This body tilts ±120° in the forearm's fork and houses the last motor of a 5 kg robot arm. From the tilt axis and mid-plane, in mm: the fork is 84 wide inside and 119 deep behind the axis. Its arms are 116 high and end in a 58 radius round the axis. The tip of the drive-side arm has a slot, level with the axis, for the 4 mm key that sets the tilt to zero. On the drive side a reducer's 63 barrel reaches in to 37 from the mid-plane and its 48 output to 32, with eight M4 threads on 36 and a pin with a 2.5 shank at 22.5° on that circle. On the other side goes a 50 x 65 x 7 bearing, its outer face 40 from the mid-plane. At the front, 118 from the axis, sits a motor adapter with a 72 spigot, 96 flange and four M4 on 85; its 40 mm square motor reaches back to 12 from the axis. Peak torque is 40 Nm, the air is dry, and we need 400 a year.

A hollow box with seats on three sides suits a sand casting in A356, made on its side round one core. The flanks are 6 mm thick.

The body is 80 mm wide, which leaves 2 mm on each side in the fork. Behind the axis it is round, with a 54 mm radius, so it swings clear of the fork's floor. At the front it runs into a collar 108 mm across, wide enough for the adapter and its screws. The collar is wider than the fork, but at 120° it still passes the arms with just over 3 mm to spare.

On the drive side a 65 mm recess clears the reducer's barrel, and a 48 mm bore centres the body on the output. A 7 mm wall takes the eight screws, whose heads sit inside. The idle bearing is pressed against a shoulder opposite. The two seats are 65 mm apart. I cut both from the faced drive flank, because that distance sets the bearing's end play.

The front opening is cored at 66 mm and passes the motor, which is about 53 mm over its corners.

The model, in CadQuery:

```python
"""Wrist body."""

import math
import cadquery as cq

DRAFT = math.tan(math.radians(1.1))  # upright cast and moulded walls lean by this
WALL = 6
STOCK = 3
LEAD_IN = 0.5
ZERO_KEY = 4  # it enters a slot on each side of a joint when that axis stands at zero
POD_R = 58
FORK_HALF = 42
POD_FLOOR = 58
WRIST_R, WRIST_HALF, WRIST_FRONT, COLLAR_END = 54, FORK_HALF - 2, -118, -90
CORNER_X, CORNER_Z, CORNER_R = -100, 39, 12

# the strain-wave reducer of J5
GEAR_FLANGE_T, GEAR_PILOT, GEAR_OUT_D, GEAR_LENGTH, GEAR_OUT_PCD = 8, 63, 48, 34, 36
OUTPUT_GRIP = 7
DOWEL_D = 2.5
DOWEL_ANGLE = 22.5
BEARING_5 = (50, 65, 7)
ADAPTER_6_PILOT = 72
ADAPTER_6_PCD = 85
BEARING_PRESS = 0.02  # the interference of a bearing's outer ring (N7), against a shoulder
DOWEL_PRESS = 0.02

OUT_5 = POD_FLOOR + GEAR_FLANGE_T - GEAR_LENGTH  # the y of the reducer's output face
X_AXIS = ((0, 0, 0), (1, 0, 0))


def outline(y, by):
    """The body's outline at this y, moved inward."""
    big, small = WRIST_R - by, CORNER_R - by
    angle = math.atan2(CORNER_Z, CORNER_X) - math.acos((WRIST_R - CORNER_R) / math.hypot(CORNER_X, CORNER_Z))
    middle = (angle + math.pi) / 2
    a, b = big * math.cos(angle), big * math.sin(angle)
    c, d = CORNER_X + small * math.cos(angle), CORNER_Z + small * math.sin(angle)
    e, f = CORNER_X + small * math.cos(middle), CORNER_Z + small * math.sin(middle)
    return (
        cq.Workplane("XZ", origin=(0, y, 0))
        .moveTo(a, b)
        .lineTo(c, d)
        .threePointArc((e, f), (CORNER_X - small, CORNER_Z))
        .lineTo(CORNER_X - small, -CORNER_Z)
        .threePointArc((e, -f), (c, -d))
        .lineTo(a, -b)
        .threePointArc((big, 0), (a, b))
        .close()
    )


def cylinder_y(r, y0, y1):
    return cq.Workplane("ZX", origin=(0, y0, 0)).circle(r).extrude(y1 - y0)


def wrist_waist(wall=0):
    """The cone along which the body's corners run into the collar."""
    low, high = WRIST_R - 2 - wall, WRIST_R + 12 - wall
    return (
        cq.Workplane("XY")
        .polyline([
            (WRIST_FRONT, 0), (WRIST_FRONT, low), (COLLAR_END - 18, low),
            (COLLAR_END + 30, high), (70, high), (70, 0)])
        .close()
        .revolve(360, *X_AXIS)
    )


def wrist_skin():
    sections = [outline(y, abs(y) * DRAFT).val() for y in (-WRIST_HALF, 0, WRIST_HALF)]
    body = (
        cq.Workplane(obj=cq.Solid.makeLoft(sections, True))
        .faces("|Y").edges().fillet(8)
        .intersect(wrist_waist())
    )
    # the collar, which sweeps into the flanks
    collar = (
        cq.Workplane("XZ")
        .polyline([
            (WRIST_FRONT, 0), (COLLAR_END + 20, 0), (COLLAR_END + 20, WRIST_HALF - 1),
            (COLLAR_END + 8, WRIST_HALF + 1), (COLLAR_END, WRIST_R), (WRIST_FRONT, WRIST_R)])
        .close()
        .revolve(360, *X_AXIS)
        .edges(cq.selectors.BoxSelector((COLLAR_END - 1, -1, -1), (COLLAR_END + 9, 1, 1)))
        .fillet(9)
    )
    return body.union(collar)


def wrist_room():
    half = WRIST_HALF - WALL
    room = (
        outline(-half, WALL + 0.5)
        .extrude(-2 * half)
        .faces("|Y").edges().fillet(4)
        .intersect(wrist_waist(WALL + 0.5))
    )
    # metal left for the seats of J5 and the screws of J6, and the cored openings
    wall = OUT_5 - OUTPUT_GRIP - STOCK + 0.5
    bosses = (
        cq.Workplane("YZ", origin=(WRIST_FRONT, 0, 0))
        .polarArray(ADAPTER_6_PCD / 2, 45, 360, 4)
        .circle(6)
        .extrude(15)
    )
    nose_opening = (
        cq.Workplane("YZ", origin=(WRIST_FRONT - 12, 0, 0))
        .circle(ADAPTER_6_PILOT / 2 - STOCK)
        .extrude(COLLAR_END - WRIST_FRONT + 12)
    )
    return (
        room
        .cut(cylinder_y(38, wall, 50))
        .cut(cylinder_y(39, -50, BEARING_5[2] + 4 - WRIST_HALF))
        .cut(bosses)
        .union(cylinder_y(BEARING_5[1] / 2 - 3, -WRIST_HALF - 10, -20))
        .union(nose_opening)
    )


# reducer room and output pilot
room_r, pilot_r = GEAR_PILOT / 2 + 1, GEAR_OUT_D / 2
output_seat = (
    cq.Workplane("XY")
    .polyline([
        (0, OUT_5 + 9), (room_r, OUT_5 + 9), (room_r, OUT_5 + 4), (pilot_r + LEAD_IN, OUT_5 + 4),
        (pilot_r, OUT_5 + 4 - LEAD_IN), (pilot_r, OUT_5), (0, OUT_5)])
    .close()
    .revolve(360, (0, 0, 0), (0, 1, 0))
)

# screw seat, J5 output screws and dowel
screw_seat = cylinder_y((GEAR_OUT_PCD + 9) / 2, OUT_5 - OUTPUT_GRIP - STOCK, OUT_5 - OUTPUT_GRIP)
output_screws = (
    cq.Workplane("XZ", origin=(0, OUT_5, 0))
    .polarArray(GEAR_OUT_PCD / 2, 0, 360, 8)
    .circle(4.5 / 2)
    .extrude(OUTPUT_GRIP)
)
dowel_angle = math.radians(DOWEL_ANGLE)
dowel = (
    cq.Workplane("XZ", origin=(0, OUT_5, 0))
    .center(GEAR_OUT_PCD / 2 * math.cos(dowel_angle), GEAR_OUT_PCD / 2 * math.sin(dowel_angle))
    .circle((DOWEL_D - DOWEL_PRESS) / 2)
    .extrude(OUTPUT_GRIP)
)

# bearing seat
bearing_r = (BEARING_5[1] - BEARING_PRESS) / 2
bearing_seat = (
    cq.Workplane("XY")
    .polyline([
        (0, -WRIST_HALF), (bearing_r + LEAD_IN, -WRIST_HALF), (bearing_r, LEAD_IN - WRIST_HALF),
        (bearing_r, BEARING_5[2] - WRIST_HALF), (0, BEARING_5[2] - WRIST_HALF)])
    .close()
    .revolve(360, (0, 0, 0), (0, 1, 0))
)

# adapter pilot
adapter_r = ADAPTER_6_PILOT / 2
adapter_pilot = (
    cq.Workplane("XY")
    .polyline([
        (WRIST_FRONT, 0), (WRIST_FRONT, adapter_r + LEAD_IN), (WRIST_FRONT + LEAD_IN, adapter_r),
        (WRIST_FRONT + 4, adapter_r), (WRIST_FRONT + 4, 0)])
    .close()
    .revolve(360, *X_AXIS)
)

# M4 tapped hole for a J6 adapter screw; the drill goes deeper than the tap
tap_depth, tap_pitch = 10, 0.7
drill_r = 2 - tap_pitch / 2
drilled = tap_depth + 2 * tap_pitch + 0.5
adapter_screw = (
    cq.Workplane("XY", origin=(WRIST_FRONT, ADAPTER_6_PCD / 2, 0))
    .polyline([
        (0, 0), (0, 2), (tap_depth, 2), (tap_depth, drill_r), (drilled, drill_r),
        (drilled + drill_r * math.tan(math.radians(20)), 0)])
    .close()
    .revolve(360, *X_AXIS)
)

# A slot for the key that zeroes an axis, from 5 mm inside this radius to 7 mm outside it
zero_radius = POD_R + 2
zero_slot = (
    cq.Workplane("XZ", origin=(-zero_radius - 1, WRIST_HALF, 0))
    .slot2D(8 + ZERO_KEY, ZERO_KEY)
    .extrude(2.5)
)

piece = (
    wrist_skin()
    .cut(wrist_room())
    .cut(output_seat)
    .cut(screw_seat)
    .cut(output_screws)
    .cut(dowel)
    .cut(bearing_seat)
    .cut(adapter_pilot)
    .cut(zero_slot)
)
for angle in (45, 135, 225, 315):
    piece = piece.cut(adapter_screw.rotate((0, 0, 0), (1, 0, 0), angle))

result = piece
```
